Under the toe of a prosthetic foot, a carbon laminate spring would rub directly on the inside of the foot shell. A pad is needed between them.

- The spring's underside is flat from 110 to 162 mm ahead of the ankle axis. It is 67 mm wide at 119 mm, and from there its outline is half an ellipse that ends at 162 mm.
- The load is centred about 144 mm ahead of the axis: 1,330 N at every step, and 4,880 N once in a strength test.
- The pad may add no more than 1.5 mm to the foot's height.
- It must stay on in sweat and wet shoes, and must not stick out past the spring's edge.
- Make 2,000 a year, at very low cost.

A flat face and a small height allowance suit a plain sheet part. The pad is 1 mm urethane rubber, cut from strip on a steel-rule die, one piece a stroke. A moulded pad would need a dearer tool and gain nothing on a flat face.

It is a crescent about 55 mm wide. On the centreline it runs from 128 to 159 mm ahead of the ankle axis, so the load's centre falls on its middle. Its front edge stays 3 mm inside the spring's tip and its sides 6 mm inside the ball's, so no edge hangs over to be peeled off. The horns are rounded to 2.5 mm, because sharp points would lift first.

The area is about 1,460 mm². A step presses on it with 1,330 / 1,460 = 0.9 MPa and the strength test with 3.3 MPa. It is bonded to the roughened laminate.

The part in FreeCAD (millimetres):

```python
"""Toe pad."""

import math

import FreeCAD as App
import Part
from FreeCAD import Vector

BALL_X = 119
PAD_T = 1
PAD_W, PAD_FRONT_X, PAD_REAR_X = 55, 159, 128
PAD_HOLLOW_R, PAD_HORN_R = 33, 2.5


def toe_pad_outline():
    a, b = PAD_FRONT_X - BALL_X, PAD_W / 2
    ellipse = Part.Ellipse(Vector(BALL_X, 0, 0), a, b)
    hollow = Vector(PAD_REAR_X - PAD_HOLLOW_R, 0, 0)

    def horn(t):
        """Outward normal of the ellipse at t, and the centre of a horn round touching it there."""
        normal = Vector(b * math.cos(t), a * math.sin(t), 0).normalize()
        return normal, ellipse.value(t) - normal * PAD_HORN_R

    # the horn round touches both the ellipse and the hollow
    low, high = 0.0, math.pi / 2
    for _ in range(60):
        t = (low + high) / 2
        if (horn(t)[1] - hollow).Length > PAD_HOLLOW_R + PAD_HORN_R:
            low = t
        else:
            high = t

    normal, centre = horn(t)
    inward = (hollow - centre).normalize()
    outer = ellipse.value(t)
    tip = centre + (normal + inward).normalize() * PAD_HORN_R
    inner = centre + inward * PAD_HORN_R

    def across(p):
        return Vector(p.x, -p.y, 0)

    edges = [
        Part.ArcOfEllipse(ellipse, -t, 0).toShape(),
        Part.ArcOfEllipse(ellipse, 0, t).toShape(),
        Part.Arc(outer, tip, inner).toShape(),
        Part.Arc(inner, Vector(PAD_REAR_X, 0, 0), across(inner)).toShape(),
        Part.Arc(across(inner), across(tip), across(outer)).toShape(),
    ]
    return Part.Face(Part.Wire(edges))


pad = toe_pad_outline().extrude(Vector(0, 0, PAD_T))

result = pad
Part.show(result)
```
